The front edge of a warehouse robot's aluminium deck needs a coloured trim that hides the cut edge and overhangs the slot through which a laser scanner looks. Taking the robot's centre on the floor as datum, with the front toward −x, the deck is 6 mm thick with its top at z = 360; its edge lies at x = −275 and y = ±247, joined by arcs of 263 mm radius about x = −28, its lower edge is chamfered by 1.5 mm all round, and it has M4 threads from below at (−150, ±217) and (−254, ±100). The scanner's 80 mm square body hangs from the deck at x = −226 and needs free sight below z = 312; a matching rear trim, reaching 7 mm beyond the deck and down to z = 328, begins at x = −120. Build 1,000 a year for indoor use, where people will bump it.

No screw should show, so the trim reaches under the deck and is fastened from below. I mould it in ABS along z and paint it.

A 3 mm flange lies against the deck's underside and reaches about 23 mm in from its edge. Above it a lip hides the deck's edge with 0.2 to 0.4 mm of play; its outside slopes inward to meet the deck's top. Below, a 3 mm apron hangs to z = 328, in line with the rear trim and 16 mm above the scanner's field. A notch 82 mm wide clears the scanner's body by 1 mm a side.

The piece is 507 mm wide and its outer screws are 434 mm apart, so shrinkage matters. The holes are 5.5 mm for M4, which gives 0.75 mm each way; washers 12 mm across keep the screws' heads from pulling into them. Inside corners have a 1.5 mm radius, which the deck's chamfer clears, and the end stops 0.3 mm short of the rear trim. Both end faces are 32 mm high and, if upright, would scrape in the mould: they lean back by 0.5°, which opens the gap from 0.3 mm at the foot to 0.6 mm at the top.

The part in CadQuery (millimetres):

```python
"""Front rim."""

import cadquery as cq

ARC_X, ARC_R = 28, 270
HALF_W, HALF_L = 254, 282
SEAM, SEAM_GAP = 120, 0.3  # the joint with the rear trim: its distance from the robot's middle, and the gap at its foot
END_DRAFT = 0.5  # the end faces lean back toward the top, so that they draw from the mould
WALL = 3
ROOT = WALL / 2  # radius of the mouldings' inside corners
RIM_LOW, DECK_LOW, DECK_TOP, DECK_INSET, RIM_FLANGE = 328, 354, 360, 7, 30
RIM_OUT = [(RIM_LOW, 0), (353, 0.5), (DECK_TOP, 5.5)]
RIM_IN = [(RIM_LOW - 1, 3), (DECK_LOW - WALL, 3.5)]
DECK_SEAT = [(DECK_LOW, DECK_INSET - 0.2), (DECK_TOP + 1, DECK_INSET - 0.4)]
FRONT_RIM_SCREWS = [(-150, 217), (-254, 100)]
RIM_HOLE = 5.5  # for M4, with room for the shrinkage of a long moulding
SCANNER_X = -226
SCANNER_BODY = 80
SIDES = (-1, 1)


def both(*places):
    """Places in plan, each with its mirror image across the robot's middle."""
    return [(x, side * y) for x, y in places for side in SIDES]


def mirrored(half):
    """The closed outline of which these points are one half."""
    return [*half, *((-u, v) for u, v in reversed(half) if u)]


def section_outline(section, size):
    return [(0, section[0][0]), *((size - inset, z) for z, inset in section), (0, section[-1][0])]


def hull(section):
    """The solid within the plan, with the given section all round."""
    arc = (
        cq.Workplane("XZ", origin=(ARC_X, 0, 0))
        .polyline(section_outline(section, ARC_R))
        .close()
        .revolve(360, (0, 0), (0, 1))
    )
    flat = cq.Workplane("XZ").polyline(section_outline(section, HALF_L)).close().extrude(ARC_R, both=True)
    sides = (
        cq.Workplane("YZ")
        .polyline(mirrored(section_outline(section, HALF_W)[1:-1]))
        .close()
        .extrude(ARC_R + ARC_X)
    )
    return arc.intersect(flat).intersect(sides).mirror("YZ", union=True)


height = DECK_TOP - RIM_LOW
base = cq.Workplane("XY", origin=(0, 0, RIM_LOW))
x = (-HALF_L - 1, -SEAM - SEAM_GAP)

rim_room = hull(RIM_IN).faces(">Z").edges().fillet(ROOT)
deck_room = hull(DECK_SEAT).faces("<Z").edges().fillet(ROOT)

opening_r = ARC_R - RIM_FLANGE
opening = (
    base.slot2D(2 * ARC_X + 2 * opening_r, 2 * opening_r)
    .extrude(height)
    .intersect(base.rect(2 * (HALF_L - RIM_FLANGE), 2 * (HALF_W - RIM_FLANGE)).extrude(height))
)

scanner = (
    base.pushPoints([(SCANNER_X, 0)])
    .rect(SCANNER_BODY + 2, SCANNER_BODY + 2)
    .extrude(height)
    .edges("|Z")
    .fillet(3)
)

front = (
    base.pushPoints([((x[0] + x[1]) / 2, 0)])
    .rect(x[1] - x[0], 2 * ARC_R)
    .extrude(height, taper=END_DRAFT)
)

screw_holes = base.pushPoints(both(*FRONT_RIM_SCREWS)).circle(RIM_HOLE / 2).extrude(height)

result = (
    hull(RIM_OUT)
    .cut(rim_room)
    .cut(deck_room)
    .cut(opening)
    .cut(scanner)
    .intersect(front)
    .cut(screw_holes)
)
```
